One arm is wanted, to link a wooden scoop boom to its pivot and its lifting roller.

Datum: the pivot's axis, fore-and-aft, at mid-length. The 6 mm pin runs in two flanged bushes (8 mm outside, flange 12 x 1) in a fork 35.6 mm wide inside. The boom is a 25 x 5 mm strip running sideways. Its middle is 44.5 mm ahead, its underside 2 mm below the axis, and it must be removable.

The roller, 10 mm across, lies 22 to 26 mm ahead; its screw head reaches 28.2. It swings at 7 mm radius about a point 70 mm outboard and 2 mm below the axis, from 30° under level on the pivot's side up to upright. The boom is level when the roller is at mid-height, beside that point. A crank disc turns 19.5 mm ahead.

The hull is 13 mm below and must stop the boom 1° to 2° under level. A deck is 27 mm above. A fixed lip 12 mm above, 34 to 46 mm outboard and 20.4 to 28.4 mm ahead, is the upper stop. A caught scoop pulls down 11 N at 290 mm. Sand falls in.

Sleeve, roller track, pivot and stop lie at odd offsets, so for a single arm I print them as one nylon piece.

The strip slides into a slot of 25.6 x 5.6 mm. The slot is closed for 30 mm at the outboard end, where bending and twist enter. Further in it becomes an open bed with holes for two threaded inserts, within reach of a key.

The roller runs in a pocket 24 mm long, open below and behind. Its flat roof is 3 mm above the pivot's axis, which makes the boom level at mid-height. A caught scoop loads the roller with 11 x 290 / 63 = 51 N. The 3 mm roof sees under 30 MPa, even counted as a plain beam.

The barrel is 33 mm long and 14 mm across, reamed to 7.95 mm to grip the bushes. A foot 86 mm from the pin stands 2 mm above the hull and stops the dip at 1.3°. The arm's top, 6 mm above the axis, meets the lip at 7.4° of rise.

The model, in build123d:

```python
"""Lift arm. A sleeve at its toe takes the boom's twist and drag; behind the sleeve the crank's roller runs under the roof of a pocket.
The pivot's middle lies at (42, 76, 82); ahead is -y, outboard is -x, up is +z."""

import math
from build123d import *

SIDES = (-1, 1)  # the barrel's front end, its rear end
SEAT_LEAD_IN = 0.5
HULL_TOP = 69
STRIP_W, STRIP_T, STRIP_PLAY = 25, 5, 0.6
INNER_Y = 31.5
BOOM_Z = 80
PIVOT_X, PIVOT_Y, PIVOT_Z = 42, 76, 82
CRANK_Z = 80
CRANK_ROLLER_D = 10
ARM_TOE, ARM_HEEL, ARM_REAR, ARM_BOTTOM, ARM_TOP, ARM_WALL = -44, 34, 54, 72, 88, 2.5
POCKET_XS, ARM_LEG_X, ARM_FOOT_GAP, BARREL_D, BARREL_L = (-38, -14), 18, 2, 14, 33  # the foot stops the arm on the hull
PAD_Z = CRANK_Z + CRANK_ROLLER_D / 2
BOOM_SCREW_XS = (-4, 26)
INSERT_D = 4
BUSH_SEAT_D = 7.95
ALONG_Y = (90, 0, 0)

slot_w, slot_h = STRIP_W + STRIP_PLAY, STRIP_T + STRIP_PLAY
front, back = INNER_Y - slot_w / 2, INNER_Y + slot_w / 2
near, far = (PIVOT_Y + side * BARREL_L / 2 for side in SIDES)
with BuildPart() as arm:
    with BuildSketch(Plane.YZ.offset(ARM_TOE)):
        Polygon((front - ARM_WALL, ARM_BOTTOM), (ARM_REAR, ARM_BOTTOM), (ARM_REAR, ARM_TOP), (front - ARM_WALL, ARM_TOP), align=None)
        with Locations((INNER_Y, BOOM_Z + slot_h / 2)):
            Rectangle(slot_w, slot_h, mode=Mode.SUBTRACT)
    extrude(amount=ARM_HEEL - ARM_TOE)
    with Locations((POCKET_XS[1], back, BOOM_Z)):
        Box(ARM_HEEL - POCKET_XS[1], slot_w + ARM_WALL, ARM_TOP - BOOM_Z, align=(Align.MIN, Align.MAX, Align.MIN), mode=Mode.SUBTRACT)  # open over the screws
    with Locations((POCKET_XS[0], back + ARM_WALL, PAD_Z)):
        Box(POCKET_XS[1] - POCKET_XS[0], ARM_REAR - back, PAD_Z - ARM_BOTTOM, align=(Align.MIN, Align.MIN, Align.MAX), mode=Mode.SUBTRACT)  # the roller's pocket
    with Locations((ARM_TOE, ARM_REAR, ARM_BOTTOM)):
        Box(POCKET_XS[0] - ARM_TOE, ARM_REAR - INNER_Y, ARM_BOTTOM - HULL_TOP - ARM_FOOT_GAP, align=(Align.MIN, Align.MAX, Align.MAX))  # foot
    with BuildSketch(Plane.XY.offset(PIVOT_Z)):  # leg
        Polygon((ARM_LEG_X, ARM_REAR), (ARM_HEEL, ARM_REAR), (ARM_HEEL, near), (PIVOT_X, near), (PIVOT_X, far), (ARM_HEEL, far), (ARM_LEG_X, PIVOT_Y), align=None)
    extrude(amount=ARM_TOP - PIVOT_Z, both=True)
    with Locations((PIVOT_X, PIVOT_Y, PIVOT_Z)):
        Cylinder(BARREL_D / 2, BARREL_L, rotation=ALONG_Y)
        Cylinder(BUSH_SEAT_D / 2, BARREL_L, rotation=ALONG_Y, mode=Mode.SUBTRACT)
    chamfer(arm.edges().filter_by(GeomType.CIRCLE).filter_by(lambda edge: math.isclose(edge.radius, BUSH_SEAT_D / 2)), SEAT_LEAD_IN)
    chamfer(arm.faces().sort_by(Axis.X)[0].inner_wires()[0].edges(), SEAT_LEAD_IN)
    with Locations(*[(x, INNER_Y, BOOM_Z) for x in BOOM_SCREW_XS]):
        Hole(INSERT_D / 2, BOOM_Z - ARM_BOTTOM)

result = arm.part
```
